- The lower bar of a tracked mower's rear bumper. It meets posts and walls before the chassis and the tracks do.
- Datum: centre of the chassis' rear face at the bar's height; x sideways, y forward.
- Two mounting plates, 4 mm thick, lie on that face from x 256 to 373 on each side. The bar is fixed to their rear.
- On top stand two posts at x ±177 and a hoop's feet at x ±371.
- Tracks: x 345 to 475 on each side. At this height they begin at y 156; lower down they reach back to y 58.
- The machine may be 1100 wide.
- Load: the tracks can push with 3.2 kN. The bar may bend, but the chassis may not. Bumpers are exchanged as a unit.
- Annual need: 300.

What matters is which part gives way first. I use S235 tube of 25 x 1.5, which bends visibly without breaking, and leave the plates and chassis stiffer.

The bar runs straight across the plates, its axis 16.5 behind the chassis face, so it lies against both. Beyond x 400 each end turns forward by 49 degrees to a tip at x 469, y 64. These horns cover the full width of the tracks and steer a post past them instead of hooking it. The bar's overall width is under 960.

A full push on one tip acts 96 mm outside the plate: 3200 x 0.096 = 307 Nm on a section modulus of 614 mm³, or 500 MPa. The horn therefore yields in a hard hit, as the brief allows. It has about 80 mm to go before it meets the track.

Both bends have the same 50 mm radius, twice the tube's diameter, so one tool makes them.

The model, in build123d:

```python
"""Rear bar. The origin is the middle of its axis, 16.5 behind the brief's datum."""

import math
from build123d import *

SIDES = (1, -1)  # right, left
UP = (0, 0, 1)
RIGHT = (1, 0, 0)
REAR_Y = -468
LEDGE_Z = 441
TUBE_D, TUBE_WALL, TUBE_BEND, NOTCH_D, NOTCH_SHORT = 25, 1.5, 50, 25.4, 7
FOOT_T = 5
POST_X = 277
POST_Y = -485
RAIL_Z, LOOP_Z = 648, 569
KNEE, PEAK, LOOP_BEND, CORNER = (274, -112, RAIL_Z), (176, 256, 638), (364, -412, LOOP_Z), (323, 450, LOOP_Z)
RAIL_SETBACK, HOOD_RAIL_SHARE, HOOD_RAIL_X = 13, 0.14, 163  # the rail meets the side loop behind its mitred corner; the hood rail leaves it past the peak
KNEE_TUBE_Y = -124
HOOP_HALF = 371
HOOP_SHOULDER = 70
HOOP_TOP_HALF = 250
HOOP_H = 120
HORN_X, HORN_TIP, FRONT_BAR_HALF = 400, (469, -404), 412
END_PLATE_T = 4
REAR_BUMPER_Y = REAR_Y - END_PLATE_T - TUBE_D / 2
FRONT_BUMPER_Y = 568
FRONT_BUMPER_Z = 276
NOSE_TOP, BROW_SHARE = (186, 476, 563), 0.66  # where the nose tube bends down; how far up the outer struts it ends
OUTER_STRUT_X, INNER_STRUT_XS = 218, (66, 175)  # on the hoop; on the hoop and on the nose tube
NOSE_LOW = Vector(0, FRONT_BUMPER_Y, FRONT_BUMPER_Z + HOOP_H)
NOSE_WAY, WING_WAY = [Vector(0, *top[1:]) - NOSE_LOW for top in (NOSE_TOP, CORNER)]


def polar(r, angle, centre=(0, 0)):
    return centre[0] + r * math.cos(math.radians(angle)), centre[1] + r * math.sin(math.radians(angle))


def between(a, b, share):
    return Vector(a) + (Vector(b) - Vector(a)) * share


def flip(v):
    return Vector(-v.X, v.Y, v.Z)


def where_y(a, b, y):
    return between(a, b, (y - Vector(a).Y) / (Vector(b).Y - Vector(a).Y))


def tubes():
    """Each round tube: the corners of its centre line, and its notches as (point, direction of the tube that it meets). Then the mitred ones' places and angles."""
    top, root, foot = Vector(POST_X, POST_Y, RAIL_Z), Vector(POST_X, POST_Y, LOOP_Z), NOSE_LOW + (OUTER_STRUT_X, 0, 0)
    knee, peak, bend, corner, nose = Vector(KNEE), Vector(PEAK), Vector(LOOP_BEND), Vector(CORNER), Vector(NOSE_TOP)
    shoulder, brow = where_y(bend, corner, corner.Y - RAIL_SETBACK), between(foot, corner, BROW_SHARE)
    brace = where_y(top, knee, KNEE_TUBE_Y - 4), where_y(bend, corner, KNEE_TUBE_Y + 10)
    rail = between(peak, shoulder, HOOD_RAIL_SHARE), Vector(HOOD_RAIL_X, nose.Y, nose.Z)
    strut = (INNER_STRUT_XS[0], 0, 0), (INNER_STRUT_XS[1], NOSE_WAY.length, 0)
    bend_centre = (nose.X - TUBE_BEND * math.tan(math.radians((brow - nose).get_angle(Vector(RIGHT))) / 2), NOSE_WAY.length - TUBE_BEND)  # the inner strut's third notch follows this bend
    hoop = [(HOOP_HALF, 0, 0), (HOOP_HALF, HOOP_SHOULDER, 0), (HOOP_TOP_HALF, HOOP_H, 0)]
    horn = [(HORN_TIP[0], HORN_TIP[1] - REAR_BUMPER_Y, 0), (HORN_X, 0, 0)]
    across = lambda points: points + [(-x, y, z) for x, y, z in points[::-1]]
    table = {
        "rail right": ([(POST_X, POST_Y, LEDGE_Z + FOOT_T), top, knee, peak, shoulder], [(shoulder, corner - bend)]),
        "brace right": (brace, [(brace[0], knee - top), (brace[1], corner - bend)]),
        "hood rail right": (rail, [(rail[0], shoulder - peak), (rail[1], RIGHT)]),
        "side loop right": ([root, bend, corner], [(root, UP)]),
        "outer strut right": ([foot, corner], [(foot, RIGHT)]),
        "nose tube": (across([brow, nose]), [(brow, corner - foot), (flip(brow), flip(corner - foot))]),
        "inner strut": (strut, [(p, RIGHT) for p in strut] + [(polar(TUBE_BEND, 80, bend_centre), polar(1, -10))]),
        "bumper hoop": (across(hoop), [((s * HOOP_HALF, 0, 0), RIGHT) for s in SIDES]),
        "bumper post": ([(0, 0, 0), (0, HOOP_H, 0)], [((0, 0, 0), RIGHT), ((0, HOOP_H, 0), RIGHT)]),
        "rear bar": (across(horn), []),
        "front bar": ([(-FRONT_BAR_HALF, 0, 0), (FRONT_BAR_HALF, 0, 0)], []),
    }
    table = {name: ([Vector(p) for p in line], [(Vector(p), Vector(way).normalized()) for p, way in notches]) for name, (line, notches) in table.items()}
    for name in ("rail", "brace", "hood rail", "side loop", "outer strut"):
        line, notches = table[name + " right"]
        table[name + " left"] = [flip(p) for p in line], [(flip(p), flip(way)) for p, way in notches]
    for line, notches in table.values():  # a notched end stops short of the other tube's axis, which leaves its ears a land
        for end, inner in ((0, 1), (-1, -2)):
            if any((p - line[end]).length < 1e-6 for p, _ in notches):
                line[end] += (line[inner] - line[end]).normalized() * NOTCH_SHORT
    places, mitres = {}, {}
    for hand, s in zip(("right", "left"), SIDES):  # a mitred tube runs along x into the corner, and its end lies on x = y tan(mitre)
        names = f"side loop {hand}", f"outer strut {hand}"
        ways = [table[name][0][-1] - table[name][0][-2] for name in names]
        for name, way, side in zip(names, ways, (s, -s)):
            line, notches = table[name]
            plane = Plane(line[-1], x_dir=way, z_dir=ways[1].cross(ways[0]) * s)
            local = plane.to_local_coords
            table[name] = [local(p) for p in line[:-1]] + [Vector(MITRE_SPARE, 0, 0)], [(local(p), local(plane.origin + way)) for p, way in notches]
            places[name], mitres[name] = plane.location, -side * (180 - ways[0].get_angle(ways[1])) / 2
    return table, places, mitres


NOTCH_REACH, MITRE_SPARE = 55, 9
TUBES, MITRED_PLACES, MITRES = tubes()


def notch(point, way, d=NOTCH_D):
    add(Solid.make_cylinder(d / 2, 2 * NOTCH_REACH, Plane(point - way * NOTCH_REACH, z_dir=way)), mode=Mode.SUBTRACT)


name = "rear bar"

line, notches = TUBES[name]
with BuildPart() as p:
    with BuildLine() as path:
        marks = [line[0]]
        for a, b, c in zip(line, line[1:], line[2:]):
            u, v = (b - a).normalized(), (c - b).normalized()
            back = TUBE_BEND * math.tan(math.radians(u.get_angle(v)) / 2)
            Line(marks[-1], b - u * back)
            TangentArc(b - u * back, b + v * back, tangent=u)
            marks.append(b + v * back)
        Line(marks[-1], line[-1])
    with BuildSketch(Plane(line[0], z_dir=line[1] - line[0])):
        Circle(TUBE_D / 2)
        Circle(TUBE_D / 2 - TUBE_WALL, mode=Mode.SUBTRACT)
    sweep(path=path.wire())
    for point, way in notches:
        notch(point, way)
    if name in MITRES:
        split(bisect_by=Plane((0, 0, 0), z_dir=polar(1, -MITRES[name])), keep=Keep.BOTTOM)

result = p.part
```
